One hand carries a loaded bait boat by this grip: 70 N upward, many times a day, wet or muddy.

- It stands on the deck in a shallow trough. The floor is flat for 23 mm across, then rises at 32 degrees on each side.
- Two M5 screws come up from below on the centreline, 188 mm apart, and stand 10.8 mm above the deck.
- Measured from midway between the screws, the hatch begins 107.5 mm forward.
- A gloved hand must pass under it.
- Outdoor use, fresh water.
- 150 a year.

A grip on two feet has to resist bending, so I mill it in one piece from aluminium 6061 and powder-coat it black.

The feet are 13 mm long and centred on the screws, which leaves 4 mm of metal on each side of the thread. They are tapped 13 mm deep for the 10.8 mm of screw. Overall length is 201 mm, so the front foot stops 7 mm short of the hatch.

The grip is 24 mm wide and 5 mm thick, with 39 mm under it and a straight run of about 103 mm for the hand. Taken as a simple beam between the screws, 70 x 188 / 4 = 3,290 N mm on 96 mm³ gives 34 MPa, far below the alloy's yield of about 275.

Both sides are rounded to 1.5 mm for the palm, and this also lets the feet sit in the narrow trough. A shallow groove rings each foot.

CAD program (CadQuery, mm):

```python
"""Handle."""

import cadquery as cq

SIDES = (1, -1)  # forward end, aft end
HANDLE_WIDTH = 24
HANDLE_OUTSIDE = [(100.5, 0), (100.5, 19), (63.5, 44)]  # from the middle, over the deck
HANDLE_INSIDE = [(87.5, 0), (87.5, 18), (60, 39)]
HANDLE_BLENDS = ((3, 30), (7, 25))  # at knee and shoulder: outside, inside
HANDLE_ROUND = 1.5  # on the edges of both sides
HANDLE_SEAM = (18, 0.5, 0.4)  # round each foot: height over the deck, width, depth
HANDLE_PITCH = 188  # between its screws
HANDLE_TAP, HANDLE_DRILL = 13, 16  # depths


def handle_block(half, blends):
    """A block as wide as the handle, blended at knee and shoulder, its base on the deck."""
    block = (
        cq.Workplane("YZ")
        .polyline(half + [(-y, z) for y, z in reversed(half)])
        .close()
        .extrude(HANDLE_WIDTH / 2, both=True)
    )
    for (y, z), radius in zip(half[1:], blends):
        block = (
            block.edges("|X")
            .filter(lambda e: abs(abs(e.Center().y) - y) < 0.01 and abs(e.Center().z - z) < 0.01)
            .fillet(radius)
        )
    return block


def seam_floors():
    """What the seam leaves of each foot."""
    height, width, depth = HANDLE_SEAM
    outer, inner = HANDLE_OUTSIDE[0][0] - depth, HANDLE_INSIDE[0][0]
    return (
        cq.Workplane("XY", origin=(0, 0, height))
        .pushPoints([(0, end * (outer + inner) / 2) for end in SIDES])
        .rect(HANDLE_WIDTH - 2 * depth, outer - inner)
        .extrude(width / 2, both=True)
        .edges("|Z")
        .fillet(HANDLE_ROUND - depth)
    )


height, width, _ = HANDLE_SEAM
seam = (
    cq.Workplane("XY", origin=(0, 0, height))
    .rect(2 * HANDLE_WIDTH, 2 * HANDLE_PITCH)
    .extrude(width / 2, both=True)
    .cut(seam_floors())
)

handle = (
    handle_block(HANDLE_OUTSIDE, HANDLE_BLENDS[0])
    .cut(handle_block(HANDLE_INSIDE, HANDLE_BLENDS[1]))
    .faces("|X")
    .edges()
    .fillet(HANDLE_ROUND)
    .cut(seam)
)

screws = [(0, end * HANDLE_PITCH / 2) for end in SIDES]
handle = handle.cut(cq.Workplane("XY").pushPoints(screws).circle(2.5).extrude(HANDLE_TAP))  # M5
handle = handle.cut(cq.Workplane("XY").pushPoints(screws).circle(2.1).extrude(HANDLE_DRILL))

result = handle
```
